Vibration spoils the picture of a drone's camera, so a soft piece goes between the camera and each of its two side plates. Design that piece; both sides use the same one, 2,000 a year.

The side plates are 2 mm thick, with 23 mm between their inner faces. Each has an 11 mm square window with 2 mm corners, centred on the camera's screw. The camera is 19 mm wide and has one M2 screw a side, driven from outside; the screw's head is about 4 mm across and should not stand out far. The pilot sets the tilt by hand and tightens these screws to hold it. A little fore-and-aft adjustment is welcome.

The piece is pushed in from the camera's side before the camera is fitted. The shop's printers can't run soft plastics.

TPU is soft enough to damp the camera and tough enough to be clamped. It can't be printed here, so the insert is moulded in a plain two-plate tool, parted at the flange's shoulder. Every wall has at least 1 degree of draft away from that line, and nothing is undercut.

A flange 13 mm square fills the gap: (23 − 19) / 2 = 2 mm, of which the last 0.3 mm is a round seat that bears on the camera and lets it turn for tilt.

Behind the flange, a spigot 11.3 mm square goes into the 11 mm window and holds by its tightness until the camera traps it. It has no barbs, so it can drop out while the camera is off.

The screw passes a 2.2 x 4.5 mm slot, which gives the 2 mm screw 4.5 − 2 = 2.5 mm of adjustment. Its head sits in a pocket 7.5 mm square and 1.5 mm deep.

The model, in build123d:

```python
"""Camera insert. Stands on the round seat that grips the camera. The tight spigot is pushed into the camera plate, and the camera keeps the flange against it."""

from build123d import *

M2_CLEAR = 2.2
LEAD_IN = 0.3
CORNER_R = 1.2
CAMERA_PLATE_T = 2
INSERT_SIZE, INSERT_R = 11, 2
INSERT_GRIP = 0.3
INSERT_DRAFT = 1
INSERT_LIP, INSERT_FLANGE_T = 1, 2
CAMERA_SEAT_D, CAMERA_SEAT_H = 10, 0.3
INSERT_POCKET, INSERT_POCKET_DEPTH, INSERT_SLOT_L = 7.5, 1.5, 4.5

shoulder, end = Plane.XY.offset(INSERT_FLANGE_T), Plane.XY.offset(INSERT_FLANGE_T + CAMERA_PLATE_T)
with BuildPart() as insert:
    with BuildSketch(shoulder):
        RectangleRounded(INSERT_SIZE + 2 * INSERT_LIP, INSERT_SIZE + 2 * INSERT_LIP, INSERT_R + INSERT_LIP)
    extrude(amount=CAMERA_SEAT_H - INSERT_FLANGE_T, taper=INSERT_DRAFT)
    Cone(CAMERA_SEAT_D / 2 - CAMERA_SEAT_H, CAMERA_SEAT_D / 2, CAMERA_SEAT_H, align=(Align.CENTER, Align.CENTER, Align.MIN))
    with BuildSketch(shoulder):
        RectangleRounded(INSERT_SIZE + INSERT_GRIP, INSERT_SIZE + INSERT_GRIP, INSERT_R + INSERT_GRIP / 2)
    extrude(amount=CAMERA_PLATE_T, taper=INSERT_DRAFT)
    chamfer(insert.edges().group_by(Axis.Z)[-1], LEAD_IN)
    with BuildSketch(end):
        RectangleRounded(INSERT_POCKET, INSERT_POCKET, CORNER_R)
    extrude(amount=-INSERT_POCKET_DEPTH, taper=INSERT_DRAFT, mode=Mode.SUBTRACT)
    with BuildSketch(shoulder):
        SlotOverall(INSERT_SLOT_L, M2_CLEAR)
    extrude(amount=INSERT_FLANGE_T, both=True, taper=-INSERT_DRAFT, mode=Mode.SUBTRACT)

result = insert.part
```
